The push rod of a gas strut carries 223 N in compression between pivots up to 245 mm apart, and must bear 164 N in tension, should the flap pull its piston against the end stop. It slides in a 6 mm H7 brass bore with a rubber lip seal. Datum is the shoulder against which the piston parts are clamped: behind it lie 5.2 mm of parts with 4 mm holes, then a steel washer 0.8 mm thick with a 4.3 mm hole; the rod's end must lie 7 mm behind the shoulder, in a 10.4 mm hollow. Ahead, an eyelet's sleeve starts at 110.6 mm, with an M6 thread from 112.1 to 122.1 mm. Kitchen air, 20,000 strokes, 500,000 a year.

Sealing and wear set the surface: C45 bar, ground to 5.92 mm, hard chromed 0.02 mm thick and polished. The finished 5.96 mm leaves 0.04 mm of play in the guide. Buckling is no concern: even a bare rod over the full 245 mm holds π² × 210,000 × 60 / 245² = about 2,070 N.

At the piston end, a 3.9 mm spigot passes through the 6 mm stack and is riveted over into a head 6 mm across and 1 mm high. This puts the end at the required 7 mm and needs no nut. In tension the spigot sees 164 / 11.9 = 14 MPa.

The other end runs at full diameter to 120.6 mm. Its last 8.5 mm take the M6 thread, which runs out without a relief groove, so that no thinner neck weakens the rod. A 0.7 mm chamfer starts the thread.

The model, in CadQuery:

```python
"""Rod. Origin at the piston's shoulder; the spigot is riveted on a steel washer behind the piston."""

from math import sqrt
import cadquery as cq

centres = 245
tube_len = 116.5
groove_from_mouth, groove_r = 18.5, 0.6
wall = 1
bead_d = 11.4
cap_t = 2
guide_bore, rod_play, chrome = 6, 0.04, 0.02
plated_d = guide_bore - rod_play
rod_d = plated_d - 2 * chrome  # as ground from 6 mm bright bar
thread_len = 8.5
thread_lead = 0.7
spigot_d = 3.9
peen_d = 6
peen_h = 1
anvil_t = 0.8
washer_d, washer_t, washer_r = 12.6, 1.5, 0.3
flange_t = 1.4
ring_cord = 1.8
ring_float = 0.5
hub_h = ring_cord + ring_float
eye_reach = 26
socket_len = 1.5
lug_reach = 9.5
edge_r = 0.5
tube_x = lug_reach + cap_t
bead_r = groove_r + wall
groove_at = (bead_d / 2 + bead_r, tube_len - groove_from_mouth)
washer_reach = sqrt((bead_r + washer_r) ** 2 - (groove_at[0] - washer_d / 2 + washer_r) ** 2) - washer_r
shoulder_x = tube_x + groove_at[1] - round(washer_reach, 1)
rod_len = centres - eye_reach + socket_len - shoulder_x
spigot_len = washer_t + hub_h + flange_t + anvil_t

tip = rod_len + thread_len
rod = (
    cq.Workplane("XZ")
    .moveTo(0, -spigot_len - peen_h)
    .lineTo(peen_d / 2 - edge_r, -spigot_len - peen_h)
    .tangentArcPoint((edge_r, edge_r))
    .lineTo(peen_d / 2, -spigot_len)
    .lineTo(spigot_d / 2, -spigot_len)
    .lineTo(spigot_d / 2, 0)
    .lineTo(rod_d / 2, 0)
    .lineTo(rod_d / 2, tip - thread_lead)
    .lineTo(rod_d / 2 - thread_lead, tip)
    .lineTo(0, tip)
    .close()
    .revolve(360, (0, 0, 0), (0, 1, 0))
)

result = rod
```
